A 3.3 kg model crawler slides over rock on its belly. This part closes the frame from below, carries the gearbox and anchors four suspension links. 5,000 a year.

Positions in mm: x behind the front axle, y from the middle, z above ground.

- Frame channels: inner faces at y = ±37.8, flat from z = 76.4 to 85.6. Their flanges reach in to y = ±34.8, at z = 74 to 75.2 and 86.8 to 88. M3 screws enter from outside at z = 81, x = 124, 165 and 189.
- Link balls: 7 wide, in 9 mm eyes, at x = 124 and 189, y = ±27.8, z = 81, on the outer of those screws. The links run down toward the axles and swing. Each loads its ball with up to 150 N.
- Gearbox feet: undersides at z = 75.5, at (117, 1), (141, -16) and (148, 25), threaded for M3 from below.
- The gearbox reaches down to z = 73 within x = 131 to 156, y = 2.7 to 20.1. One of its screw bosses, 6.5 mm thick, lies along x = 124 to 137 at y = -4.5 and comes down to z = 75.46.
- A 10 mm drive shaft falls from (175, 11, 89) to (269.5, 0, 55) and swings.
- Nothing below z = 65.

The belly must be smooth below and full of sockets above, which suits one moulding in PA6-GF30. Sheet metal would need separate link brackets.

The floor is 2.5 mm thick, from z = 73 to the feet at 75.5. Its sides turn up into the frame channels and lie on their flat faces.

Each link ball sits in a slot that is open at the plate's end, so the link can swing down. Bosses stand on both sides of the ball, and the screw forms its thread in the outer one, passes the ball, and ends in the 3.7 mm inner one. Held at both ends, it doesn't bend like a cantilever under 150 N. The screws at x = 165 hold the middle.

A window of 27 x 18.5 mm lets the gearbox come down level with the underside, which saves height. It ends within 1 mm of the gearbox all round: if it started 8 mm ahead, a rock could rise into it and catch the gearbox's square edge. The gearbox is round below and leaves shallow hollows, so the window's rear edge has a 1.5 mm bevel on which a rock slides out. Under the gearbox's screw boss, which reaches 0.04 mm below the floor's top, the floor has a relief 0.5 mm deep. A second opening at the rear edge clears the drive shaft. The three foot screws are countersunk, so no head catches on rock.

Between the front link slots the floor starts at x = 110, with a 1.5 mm bevel below that rides up on rock. This leaves 2.1 mm of flat plastic ahead of the front countersink; a square edge at x = 113 would catch, and leave only 0.6 mm. Outside the slots the plate starts at x = 113, or the links would rub on it when the axle twists.

CAD program (CadQuery, mm):

```python
"""Skid plate."""

import cadquery as cq

DRAFT = 0.6
PILOT = 2.5
CLEAR = 3.2
SINK_D = 6.8
WHEELBASE = 313
RAIL_Y = 39
RAIL_T = 1.2
RAIL_IN = RAIL_Y - RAIL_T
TENON_H = 9
RAIL_LOW = 81
SKID_X, SKID_BOTTOM, SKID_TOP, SKID_SCREW_X = (113, 200), 73, 75.5, 165
BALL_W = 7
LOWER_FRAME_X = 124
LOWER_FRAME_Y = 27.8
FEET = {"front": [(117, 1)], "rear": [(141, -16), (148, 25)]}
LOWER_X = {"front": LOWER_FRAME_X, "rear": WHEELBASE - LOWER_FRAME_X}


def block(x, y, z):
    """A box between two values of each coordinate."""
    (x0, x1), (y0, y1), (z0, z1) = sorted(x), sorted(y), sorted(z)
    return cq.Workplane("XY", origin=(x0, y0, z0)).box(x1 - x0, y1 - y0, z1 - z0, centered=False)


SKID_PARTING = RAIL_LOW - TENON_H / 2 + 0.3
SKID_NOSE, SKID_BEVEL = 110, 1.5  # where the floor starts between the front links, and the bevel of edges that meet rock

inner, outer, top = LOWER_FRAME_Y - BALL_W / 2, LOWER_FRAME_Y + BALL_W / 2, RAIL_LOW + TENON_H / 2
floor = (SKID_BOTTOM, SKID_TOP)

# one half of the floor and its rail, mirrored once the link pockets and screw bosses are in
section = [
    (0, SKID_BOTTOM),
    (32.5, SKID_BOTTOM),
    (33.5, SKID_TOP),
    (36.5, SKID_TOP),
    (RAIL_IN, SKID_PARTING),
    (RAIL_IN - 0.1, top),
    (35.4, top),
    (35.3, 78),
    (outer - 0.3, 78),
    (outer - 1.3, SKID_TOP),
    (0, SKID_TOP),
]
skid = cq.Workplane("YZ", origin=(SKID_X[0], 0, 0)).polyline(section).close().extrude(SKID_X[1] - SKID_X[0])
for x, edge, way in zip(LOWER_X.values(), SKID_X, (1, -1)):
    skid = skid.cut(block((edge, x + 6 * way), (inner, outer), (SKID_BOTTOM, top)))
    skid = skid.cut(block((edge, x - 3.7 * way), (inner - 1.5, outer + 2), (SKID_BOTTOM, top)))
    ear = (
        cq.Workplane("XY", origin=(x, inner - 3.7 / 2, SKID_TOP))
        .rect(7.2, 3.7)
        .extrude(top - 0.5 - SKID_TOP, taper=DRAFT)
    )
    skid = skid.union(ear)
for x in (*LOWER_X.values(), SKID_SCREW_X):
    boss = (
        cq.Workplane("XY", origin=(x, (outer + 36) / 2, 78))
        .rect(7.2, 36 - outer)
        .extrude(top - 78, taper=DRAFT)
    )
    skid = skid.union(boss)
skid = skid.mirror("XZ", union=True)

pilots = (
    cq.Workplane("XZ")
    .pushPoints([(x, RAIL_LOW) for x in (*LOWER_X.values(), SKID_SCREW_X)])
    .circle(PILOT / 2)
    .extrude(RAIL_Y, both=True)
)
skid = skid.cut(pilots)

nose = (
    cq.Workplane("XZ")
    .polyline([
        (SKID_NOSE, SKID_BOTTOM + SKID_BEVEL),
        (SKID_NOSE + SKID_BEVEL, SKID_BOTTOM),
        (SKID_X[0], SKID_BOTTOM),
        (SKID_X[0], SKID_TOP),
        (SKID_NOSE, SKID_TOP),
    ])
    .close()
    .extrude(inner - 1.5, both=True)
)
skid = skid.union(nose)

skid = skid.cut(block((130, 157), (2, 20.5), floor).edges("|Z").fillet(1.5))  # the transfer case stands in this window
bevel = (
    cq.Workplane("XZ", origin=(0, 18.5, 0))
    .polyline([(156, SKID_BOTTOM), (157 + SKID_BEVEL, SKID_BOTTOM), (156, SKID_BOTTOM + SKID_BEVEL + 1)])
    .close()
    .extrude(14.5)
)
skid = skid.cut(bevel)  # bevels the window's rear edge
skid = skid.cut(block((123, 138), (-6.5, -2.5), (SKID_TOP - 0.5, SKID_TOP)))  # room for a screw boss of the gearbox
skid = skid.cut(block((190, 205), (1, 18), floor).edges("|Z").fillet(3))  # room for the rear shaft

# the feet's screws enter from below, where the workplane's y points to -Y
underside = cq.Workplane(cq.Plane(origin=(0, 0, SKID_BOTTOM), xDir=(1, 0, 0), normal=(0, 0, -1)))
skid = (
    skid.copyWorkplane(underside)
    .pushPoints([(x, -y) for x, y in FEET["front"] + FEET["rear"]])
    .cskHole(CLEAR, SINK_D, 90)
)

result = skid
```
